Each driven wheel of a small robot sits on the overhung end of an axle that runs directly in two plastic beams. Measured from the axle's inner end, the beams lie at 0 to 7.8 mm and 16.0 to 23.8 mm, with 4.9 mm holes that widen for the last 0.8 mm at each face; a gear of 4.8 mm bore between them is held by a 1.5 mm cross pin at 10.0 mm. The rim starts at 32.0 mm, must stop there, and grips the axle over 12 mm by flats 3.4 mm apart, with the tyre's middle at 47.2 mm. The wheel takes 35 N when a hand presses on the robot and 0.097 N m when the motor stalls; it turns at 90 rpm indoors, and two axles are needed.

Bending decides the material. The tyre's middle lies 24.15 mm outside the outer hole's bearing edge, so 35 N makes 845 N mm. On a 4.8 mm round section that is 845 / 10.9 = 78 MPa: acetal would yield, while free-cutting steel has ample reserve.

The axle is round where it runs, 0.1 mm under the beams' holes, and ground so that it does not wear the plastic. It is faced to 45 mm on the lathe, and blackened against rust.

Two flats, 13 mm long, are milled at the outer end. They drive the rim, and their shoulders at 32 mm stop it. There the lever is 15 mm and the weaker section sees about 69 MPa, so the flats are not the weak point. The cross hole, 1.5 mm wide at 10 mm from the inner end, lies between the beams, where the bending has already fallen.

The part in build123d (millimetres):

```python
"""Wheel axle."""

from build123d import *

PITCH = 8
PLAY = 0.2  # between neighbours
WIDTH = PITCH - PLAY
LEAD_IN = 0.3
AXLE_D = 4.8
FACE = 3.8
GEAR_HUB_L = 4
CROSS_PIN_D = 1.5
WHEEL_AXLE_L, WHEEL_FLATS, WHEEL_FLATS_L = 45, 3.4, 13  # round where it runs in the beams; the rim stops on the flats' shoulders
OUTER_Y, INNER_Y = 44, 28  # middles of the gearbox walls


def end_chamfer(d, flats):
    """Deep enough to lead the flats in as well."""
    return (d - flats) / 2 + PLAY


def flatted_axle(d, long, flats, lengths):
    """A round axle about its middle, with two flats at each end that has a length for them: at -z, at +z."""
    with BuildPart() as part:
        Cylinder(d / 2, long)
        for end, run in zip((-1, 1), lengths):
            chamfer(part.edges().filter_by(GeomType.CIRCLE).sort_by(Axis.Z)[-(end > 0)], end_chamfer(d, flats) if run else LEAD_IN)
            if run:
                with Locations((0, 0, end * (long - run) / 2)), GridLocations(0, flats + d, 1, 2):
                    Box(d, d, run, mode=Mode.SUBTRACT)
    return part.part


WHEEL_AXLE_Y = INNER_Y - WIDTH / 2 + WHEEL_AXLE_L / 2  # its middle
WHEEL_GEAR_Y, CROSS_PIN_Z = OUTER_Y - 0.75 * PITCH, (FACE + GEAR_HUB_L) / 2  # middle of the gear's teeth; from there to the pin
CROSS_HOLE_Z = WHEEL_GEAR_Y - CROSS_PIN_Z - WHEEL_AXLE_Y

blank = flatted_axle(AXLE_D, WHEEL_AXLE_L, WHEEL_FLATS, (0, WHEEL_FLATS_L))
with BuildPart() as part:
    add(blank)
    with Locations(Plane.XZ), Locations((0, CROSS_HOLE_Z)):
        Hole(CROSS_PIN_D / 2)

result = part.part
```
